The front half of a prosthetic foot is one cantilever that carries the wearer and also measures the load on the toe. It lies inside a soft foot shell.

Distances run forward along the beam from its root:
- It is bolted on a flat seat that slopes 11 degrees down toward the toe and supports the first 30 mm. M6 threads lie at 9 and 23 mm, 14 mm to each side of the middle.
- The toe rests on a level plate in the shell, between 118 and 128 mm.
- Worst load: 1,130 N upward at the toe.
- A strain gauge, 10 x 24 mm, is bonded on top at 48 mm and needs a clear signal. Its cover is held by two M2.5 screws at 58 mm, 7 mm to each side.
- The shell's cavity is 48.6 mm wide at the toe.
- Quantity: 3 a year.

Strength and signal both depend on thickness, so I settle that first. The beam is 128 x 48 mm and 11 mm thick. At the gauge, 1,130 N x 75 mm gives about 90 MPa, a strain near 0.12%, which a foil gauge reads clearly.

The root is 5 mm thicker, because the M6 holes weaken it where the moment is greatest. A ramp with a 12 mm radius leads down to the gauged part.

Toward the toe the moment falls, so metal can go: four pairs of 10 mm holes, and slots in the edges near mid-thickness, where they cost little stiffness. The weakest section is at the first pair, 74 mm out, with 102 MPa.

The last 10 mm of the underside is cut 11 degrees to the beam, so it stands level on its plate. I mill it from 7075-T6, whose high yield keeps the gauge reading elastic.

The part in CadQuery (millimetres):

```python
"""Toe beam."""

import math
import cadquery as cq

CLEAR = {2: 2.4, 2.5: 2.9, 3: 3.4, 4: 4.5, 5: 5.5, 6: 6.6, 10: 11}
TOE_SLOPE = 11
TOE_BEAM = (128, 48, 11)
TOE_SCREWS = ((9, -14), (9, 14), (23, -14), (23, 14))
TOE_HOLES = (74, 88, 102, 116)
TOE_HOLE_Y = 12
TOE_HOLE_D = 10
TOE_SLOTS, EDGE_SLOT = ((54, 23), (74, 11), (88, 11), (102, 11)), (4.5, 9)  # place and length; height and depth
TIP_SLOT, ROOT_HOLES, BLIND = 14, (12, 22), 5  # a slot in the toe's tip and two holes in each edge of its root, so deep
TOE_LAND = 10
TOE_STEP = (5, 30, 40, 12)
TOE_COVER = (65, 10.5, 58)
COVER_SCREW_Y = 7


def side(y):
    """Side view plane at y; extrusions from it run toward -y."""
    return cq.Workplane("XZ", origin=(0, y, 0))


BOTH = (-1, 1)


def beam_root(width, step, z=0):
    """The thick root of a beam whose top lies at z, with its ramp."""
    high, start, end, r = step
    return (
        side(width / 2)
        .polyline([(0, z - 1), (end + r, z - 1), (end + r, z), (end, z), (start, z + high), (0, z + high)])
        .close()
        .extrude(width)
        .edges("|Y")
        .edges(cq.selectors.NearestToPointSelector((end, 0, z)))
        .fillet(r)
    )


length, width, thick = TOE_BEAM
root = beam_root(width, TOE_STEP, thick)
part = (
    cq.Workplane("XY")
    .box(length, width, thick, centered=(False, True, False))
    .edges("|Z and >X")
    .fillet(12)
    .pushPoints([(x, way * TOE_HOLE_Y) for x in TOE_HOLES for way in BOTH])
    .circle(TOE_HOLE_D / 2)
    .cutThruAll()
    .union(root)
)

# level land
land = (
    side(width / 2)
    .polyline([(length - TOE_LAND, 0), (length, 0), (length, TOE_LAND * math.tan(math.radians(TOE_SLOPE)))])
    .close()
    .extrude(width)
)
part = part.cut(land)

# lightening slots in both edges
for y in (width / 2, EDGE_SLOT[1] - width / 2):
    for x, slot in TOE_SLOTS:
        part = part.cut(side(y).center(x, thick / 2).slot2D(slot, EDGE_SLOT[0]).extrude(EDGE_SLOT[1]))

# and in the tip
tip = cq.Workplane("YZ", origin=(length, 0, thick / 2 + 1)).slot2D(TIP_SLOT, EDGE_SLOT[0]).extrude(-BLIND)
part = part.cut(tip)

for way in BOTH:
    part = part.cut(
        side(way * width / 2)
        .pushPoints([(x, thick / 2) for x in ROOT_HOLES])
        .circle(EDGE_SLOT[0] / 2)
        .extrude(way * BLIND)
    )

part = (
    part.copyWorkplane(cq.Workplane("XY", origin=(0, 0, thick + TOE_STEP[0])))
    .pushPoints(TOE_SCREWS)
    .hole(CLEAR[6], thick + TOE_STEP[0])
)
part = (
    part.copyWorkplane(cq.Workplane("XY", origin=(0, 0, thick)))
    .pushPoints([(TOE_COVER[2], way * COVER_SCREW_Y) for way in BOTH])
    .hole(2.5, thick)
)

result = part
```
